A gripper's jaw slides 5 mm and carries the user's finger. Datum: lower edge of its outer face; sizes in mm inward and up, jaws open.

- Guide: a slot 10.0 wide with two ribs 6.5 apart, from 6.3 to 9.99 up and from 5 to 19 in. Shutting moves the jaw 5 inward.
- Drive: a lever's round head, 3.98 across, 7.4 in, rising from 2.4 to 3.0 up and back; 239 N along the travel.
- The lever's long arm slants from 9.9 in and 2.3 below to 22.5 in and 4.5 up. It ends in a 10.6 spool, centred 26.9 in, 1.5 to 8.2 up, which drops 13.5 as the jaws shut.
- Shut, the gripper's middle is 21.9 in; a cover bridge starts 16 in, 11.4 up.
- Finger, on the outer face: M4 threads 17 and 28 up with 7 H8 seats, and a 3 H8 hole midway.
- At rest it bears 150 N upward and 8 N m about any axis.
- 20,000 a year; grease, 5 to 60 °C.

A tall post on a long foot wastes much bar, so at 20,000 a year I cast it in 420 stainless by the lost-wax process and mill the working faces. The foot is induction hardened and ground, because it slides and takes the lever's push.

The foot is 21.5 mm long. It covers the full 14 mm of rib at both ends of travel and stops 0.4 mm short of the middle when shut. Its side grooves are 3.7 mm high, for 0.01 mm of play on the ribs, with round roots against the 8 N m. The underside slopes up toward the toe to clear the lever's long arm, and the toe leans back by 1.6 mm to let the spool pass.

The cross slot has two ground walls 4.0 mm apart, from 1.9 to 3.26 mm up, which contain the head's contact throughout. Above them it widens to 4.2 mm, so that grinding leaves no ledge. The post is 13 mm deep, which gives the M4 threads ample length and clears the bridge when shut.

The part in build123d (millimetres):

```python
"""Jaw."""

from build123d import *

HEIGHT = 80.0
COAT = 0.025  # what the coat takes from a bore or slot
M4 = 4.0
M4_SINK = 4.4
SEAT_D, SEAT_DEEP, SEAT_EDGE = 7.0, 1.6, 0.15
JAW_STROKE = 5.0
PIVOT_X = 17.0
NOTCH_W = 4.0
OPEN_GAP = 27.8
POST_W, GUIDE_W = 13.0, 10.0
GUIDE_PLAY = COAT + 0.01  # each jaw's grooves are ground to suit the ribs of its anodised housing
JAW_T = GUIDE_W - GUIDE_PLAY
JAW_X, JAW_Z = OPEN_GAP / 2 + POST_W, 47.7
JAW_H = HEIGHT - JAW_Z
FOOT_H, FOOT_R = 11.2, 1.0
FOOT_LONG = 21.5
TOE_BACK, RELIEF_H, SOLE_LONG = 1.6, 4.3, 10.5  # the toe leans clear of the spool; the slope behind it follows the lever's long arm
GROOVE_Z, GROOVE_W, WEB_T = 6.3, 3.7, 5.8
GROOVE_R, GROOVE_EDGE, GROOVE_FLARE = 0.3, 0.15, 0.4
JAW_EDGE = 0.25
NOTCH_X = PIVOT_X + JAW_STROKE / 2 - JAW_X
RUNOUT_Z, RUNOUT_W, RUNOUT_H = 3.8, NOTCH_W + 0.2, 3.0  # the notch ends wider than its ground walls, so that no ledge is left
FLARE_W, FLARE_H = 2.0, 1.9
FINGER_Z, FINGER_PITCH = 22.5, 11.0  # finger face: two M4 with 7 H8 seats, a 3 H8 hole between
DOWEL_D, DOWEL_SINK = 3.0, 3.3


def round_corners(sketch, radius, *places):
    """Rounds the sketch's corners at these places."""
    fillet([sketch.vertices().sort_by_distance(place)[0] for place in places], radius)


def round_tool(*steps):
    """A body of revolution through (diameter, depth) steps; it goes down from z = 0."""
    outline = [(d / 2, -depth) for d, depth in steps]
    closing = [(0, z) for r, z in (outline[-1], outline[0]) if r]
    with BuildPart() as tool:
        with BuildSketch(Plane.XZ):
            Polygon(*outline, *closing, align=None)
        revolve(axis=Axis.Z)
    return tool.part


def sunk(d, sink, depth=0.0):
    """Steps of a hole's 90 degree countersink."""
    return [(sink, depth), (d, depth + (sink - d) / 2)]


def sleeve_seat(d, thread):
    """Steps of a centring sleeve's seat and the M4 thread under it."""
    return [*sunk(d, d + 2 * SEAT_EDGE), (d, SEAT_DEEP), *sunk(M4, M4_SINK, SEAT_DEEP), (M4, thread)]


def jaw_outline():
    """Flank of the jaw. The origin is the lower edge of its outer face."""
    with BuildSketch() as outline:
        Polygon((0, 0), (0, JAW_H), (-POST_W, JAW_H), (-POST_W, FOOT_H), (-FOOT_LONG, FOOT_H), (-FOOT_LONG, GROOVE_Z + GROOVE_W),
                (TOE_BACK - FOOT_LONG, RELIEF_H), (-SOLE_LONG, 0), align=None)
        round_corners(outline, FOOT_R, (-POST_W, FOOT_H))
    return outline.sketch


def notch_outline(stock=0.0):
    """Takes the lever's head: a flared mouth, two ground walls, and the wheel's run-out above them."""
    half = NOTCH_W / 2
    with BuildSketch() as outline:
        with Locations((NOTCH_X, 0)):
            Polygon((-half - 2 * FLARE_W, -FLARE_H), (half + 2 * FLARE_W, -FLARE_H), (half - stock, FLARE_H * (1 + stock / FLARE_W)), (half - stock, RUNOUT_Z),
                    (stock - half, RUNOUT_Z), (stock - half, FLARE_H * (1 + stock / FLARE_W)), align=None)
        with Locations((NOTCH_X, RUNOUT_Z)):
            SlotOverall(RUNOUT_W, RUNOUT_H)
    return outline.sketch


with BuildPart() as jaw:
    extrude(Plane.XZ * jaw_outline(), JAW_T / 2, both=True)
    tip = jaw.faces().sort_by(Axis.Z)[-1].edges().filter_by(Axis.Y)
    chamfer([*tip, *(e for flank in jaw.faces().filter_by(Axis.Y) for e in flank.edges())], JAW_EDGE)

    # Guide grooves with round roots, flared where the ribs go in
    flank, web, low, high = JAW_T / 2, WEB_T / 2, GROOVE_Z, GROOVE_Z + GROOVE_W
    with BuildSketch(Plane.YZ) as groove:
        Polygon((web, low), (flank - GROOVE_EDGE, low), (flank, low - GROOVE_EDGE), (flank, high + GROOVE_EDGE), (flank - GROOVE_EDGE, high), (web, high), align=None)
        fillet(groove.vertices().group_by(Axis.X)[0], GROOVE_R)
        mirror(about=Plane.YZ)
    extrude(amount=-FOOT_LONG, mode=Mode.SUBTRACT)
    for side in (-1, 1):
        with BuildSketch(Plane.XZ.offset(side * (web + GROOVE_R))):
            Polygon((-FOOT_LONG, low - GROOVE_FLARE), (TOE_BACK - FOOT_LONG, low), (TOE_BACK - FOOT_LONG, high), (-FOOT_LONG, high + GROOVE_FLARE), align=None)
        extrude(amount=side * WEB_T, mode=Mode.SUBTRACT)

    # Chamfers on the outer end of the web
    with BuildSketch(Plane.XY.offset(low + GROOVE_R)):
        Polygon((0, web - JAW_EDGE), (0, web), (-JAW_EDGE, web), align=None)
        mirror(about=Plane.XZ)
    extrude(amount=GROOVE_W - 2 * GROOVE_R, dir=(0, 0, 1), mode=Mode.SUBTRACT)

    extrude(Plane.XZ * notch_outline(), JAW_T, both=True, mode=Mode.SUBTRACT)

    # Holes for the user's finger
    with Locations(Plane((0, 0, FINGER_Z), (0, 0, 1), (1, 0, 0))):
        with GridLocations(FINGER_PITCH, 0, 2, 1):
            add(round_tool(*sleeve_seat(SEAT_D, POST_W - (M4_SINK - M4) / 2), (M4_SINK, POST_W)), mode=Mode.SUBTRACT)
        add(round_tool(*sunk(DOWEL_D, DOWEL_SINK), (DOWEL_D, POST_W - (DOWEL_SINK - DOWEL_D) / 2), (DOWEL_SINK, POST_W)), mode=Mode.SUBTRACT)

result = jaw.part
```
